This floor on an outdoor robot's tube frame carries batteries and electronics, and shares a tail wheel's 345 N shock at x = 575 with a board below; x runs aft from the drive axle, y from the centre line, in mm. The shell's inside is 294 wide, from x = -164 to 649; two 63 mm motors at y = ±68.5 rise 10.5 above the frame from x = 33 to 149, with 6 mm encoder leads rising behind them at x = 153; M6 bolts pass at (185 and 398, ±52), M8 at (535 and 615, ±30), and an 80 mm fan sits at x = 461. M5 threads serve (-107, ±15), (-55 and 65, ±20), (185 and 398, 105), (286, ±88) and six shell feet, 32 inside the wall at x = 95, 339, 550; M4 threads serve (-84, ±76), (155, ±110), (423 and 499, ±64.5), (205 and 267, -102), (204 and 238, 92); cables pass in grommets, through 20 mm holes at (-45, ±116) and (-131, 58) and a 25 mm one at (256, 104); hands reach its edges; two a year.

A flat sheet does all of this without a fold. I use 5052-H32, 2 mm thick, which resists weather and takes pressed-in nuts. The laser cuts the outline and every hole in one go, so 28 threads cost only 28 round holes: sixteen of 6.4 mm for M5 nuts and twelve of 5.4 mm for M4.

The outline follows the shell with a gap of about 1 mm, which makes the deck about 811 x 292 mm. It runs on over the tail wheel, so that sheet and board hold the wheel's bolts together.

The motors stand higher than the frame, so each has a window of 134 x 52 mm. Where a motor passes the sheet's underside it is 47 mm wide, which leaves 2.5 mm on each side. The fan draws through a 76 mm hole.

Laser-cut edges are sharp. The outline, both windows and the fan's hole get a 0.3 mm chamfer on both faces. The sheet is too long for our tumbler, so the router cuts it, one face after the other.

The model, in FreeCAD:

```python
"""Deck."""

import math
import FreeCAD as App
import Part
from FreeCAD import Vector

SIDES = (-1, 1)
CLEAR = {3: 3.4, 4: 4.5, 5: 5.5, 6: 6.6, 8: 9}  # clearance holes, ISO 273
SHEET = 2
DECK_BREAK = 0.3
TUBE = 20
FRAME_FRONT = -117
FRAME_REAR = 408
FRONT_X = FRAME_FRONT + TUBE / 2
REAR_X = FRAME_REAR - TUBE / 2
CROSS_X, LONGERON_Y = 185, 20
COVER_SCREW_Y = 105
COVER_BOLTS = [(x, COVER_SCREW_Y) for x in (CROSS_X, REAR_X)]
BOX_BOLT_XS = (-55, 65)
MOTOR_Y = 68.5
TAIL_BOLT_Y = 52
TAIL_BOLTS = [(x, s * TAIL_BOLT_Y) for x in (CROSS_X, REAR_X) for s in SIDES]
CASTOR_X = 575
CASTOR_HOLES = (80, 60)
CASTOR_BOLTS = [(CASTOR_X + a * CASTOR_HOLES[0] / 2, b * CASTOR_HOLES[1] / 2) for a in SIDES for b in SIDES]
NOSE_X = -17
SHELL_HALF = 148
SHELL_T = 1
FLANK = ((125, 1800, 7), (24, 1000, 11), (24, 200, 22), (2, None, None))
FOOT_XS = (95, 339, 550)
FOOT_SCREW = 32
BLOCK_BOLT_Y = 15
DECK_INSET = 2
MOTOR_WINDOW, MOTOR_WINDOW_X = (134, 52), 95
CLINCH = {4: (5.4, 7.9), 5: (6.4, 8.7)}  # shank and body of self-clinching nuts
LAMP_GROMMETS, SONAR_GROMMET, PANEL_GROMMET = [(-45, s * 116) for s in SIDES], (-131, 58), (256, 104)
SMALL_GROMMET, LARGE_GROMMET = (20, 15, 25), (25, 19, 31)  # hole, bore and flange; the small one passes a JST XH plug of four poles or a VH of two
BATTERY_X = 286
STRAP_SCREW_Y = 88
BUFFERS = [(x, s * y) for x, y in ((-84, 76), (155, 110)) for s in SIDES]
COMPUTER_X = 461
COMPUTER_HOLES = (76, 129)
FAN_PITCH = 71.5
FILTER_BORE = 76
RECEIVER_AT = (236, -102)
RECEIVER_HOLES = (62, 0)
MAIN_FUSE_AT = (221, 92)
MAIN_FUSE_HOLES = (34, 0)


def sin(angle):
    return math.sin(math.radians(angle))


def cos(angle):
    return math.cos(math.radians(angle))


def grid(at, size):
    """The corners of a rectangle about a point; two points if it has no width."""
    return sorted({(at[0] + a * size[0] / 2, at[1] + b * size[1] / 2) for a in SIDES for b in SIDES})


def outline(runs):
    """A face through arcs (three points), joined by straight lines."""
    edges = []
    for run, following in zip(runs, runs[1:] + runs[:1]):
        edges.append(Part.Arc(*run).toShape())
        edges.append(Part.LineSegment(run[-1], following[0]).toShape())
    return Part.Face(Part.Wire(edges))


def flank_arcs(rows):
    x, y, heading, arcs = NOSE_X, SHELL_HALF, 0, []
    for flat, radius, turn in rows:
        x, y = x + flat * cos(heading), y - flat * sin(heading)
        radius, turn = radius or y / cos(heading), turn or 180 - 2 * heading
        arcs.append((x - radius * sin(heading), y - radius * cos(heading), radius, heading, heading + turn))
        heading += turn
        x, y = arcs[-1][0] + radius * sin(heading), arcs[-1][1] + radius * cos(heading)
    return arcs + [(cx, -cy, radius, 180 - end, 180 - start) for cx, cy, radius, start, end in arcs[-2::-1]]


def arc_points(arcs, inset):
    return [[Vector(cx + (radius - inset) * sin(a), cy + (radius - inset) * cos(a), 0) for a in (start, (start + end) / 2, end)] for cx, cy, radius, start, end in arcs]


def plan(inset):
    return outline(arc_points([*flank_arcs(FLANK), (NOSE_X, 0, SHELL_HALF, 180, 360)], inset))


def on_flank(x, side, inset=0):
    """The point at x on the flank, moved inwards square to it."""
    for cx, cy, radius, start, end in flank_arcs(FLANK):
        if x <= cx + radius * sin(end):
            heading = max(start, math.degrees(math.asin((x - cx) / radius)))
            y = cy + radius * cos(heading) + (cx + radius * sin(heading) - x) * sin(heading) / cos(heading)
            return x - inset * sin(heading), side * (y - inset * cos(heading))


INNER_BOLTS = [(x, s * LONGERON_Y) for s in SIDES for x in BOX_BOLT_XS]
SONAR_BOLTS = [(FRONT_X, s * BLOCK_BOLT_Y) for s in SIDES]
FROM_BELOW = INNER_BOLTS + SONAR_BOLTS + COVER_BOLTS  # into nuts on the deck, so that the shell stays on when a unit under the frame comes off
M5_PLACES = [on_flank(x, s, SHELL_T + FOOT_SCREW) for x in FOOT_XS for s in SIDES] + grid((BATTERY_X, 0), (0, 2 * STRAP_SCREW_Y))
EAR_PLACES = grid(RECEIVER_AT, RECEIVER_HOLES) + grid(MAIN_FUSE_AT, MAIN_FUSE_HOLES)
PILLARS, FAN_SCREWS = grid((COMPUTER_X, 0), COMPUTER_HOLES), grid((COMPUTER_X, 0), (FAN_PITCH, FAN_PITCH))
M4_PLACES = EAR_PLACES + PILLARS + BUFFERS
DECK_GROMMETS = [*LAMP_GROMMETS, SONAR_GROMMET]


def deck_blank():
    """The fan draws through its filter from over the tail board, which keeps splashes off it. Clean air leaves by the gap round the deck, its windows and slots in the shell's tail"""
    holes = ((TAIL_BOLTS, CLEAR[6]), (CASTOR_BOLTS, CLEAR[8]), (M5_PLACES + FROM_BELOW, CLINCH[5][0]), (M4_PLACES, CLINCH[4][0]),
             (DECK_GROMMETS, SMALL_GROMMET[0]), ([PANEL_GROMMET], LARGE_GROMMET[0]), (FAN_SCREWS, CLEAR[4]), ([(COMPUTER_X, 0)], FILTER_BORE))
    tools = []
    length, width = MOTOR_WINDOW
    for s in SIDES:
        window = Part.makeBox(length, width, SHEET, Vector(MOTOR_WINDOW_X - length / 2, s * MOTOR_Y - width / 2, 0))
        corners = [e for e in window.Edges if abs(e.Vertexes[0].Z - e.Vertexes[1].Z) > SHEET / 2]
        tools.append(window.makeFillet(6, corners))
    for places, d in holes:
        for x, y in places:
            tools.append(Part.makeCylinder(d / 2, SHEET, Vector(x, y, 0)))
    return plan(DECK_INSET).extrude(Vector(0, 0, SHEET)).cut(tools)


def deck_edges(face):
    """What a hand meets on one face of the deck: its outline, the windows and the fan's hole, which are larger than any grommet."""
    return [edge for wire in face.Wires if wire.Length > math.pi * LARGE_GROMMET[2] for edge in wire.Edges]


blank = deck_blank().Solids[0]
flats = [face for face in blank.Faces if isinstance(face.Surface, Part.Plane) and abs(face.normalAt(0, 0).z) > 0.99]
result = blank.makeChamfer(DECK_BREAK, [edge for face in flats for edge in deck_edges(face)])
Part.show(result)
```
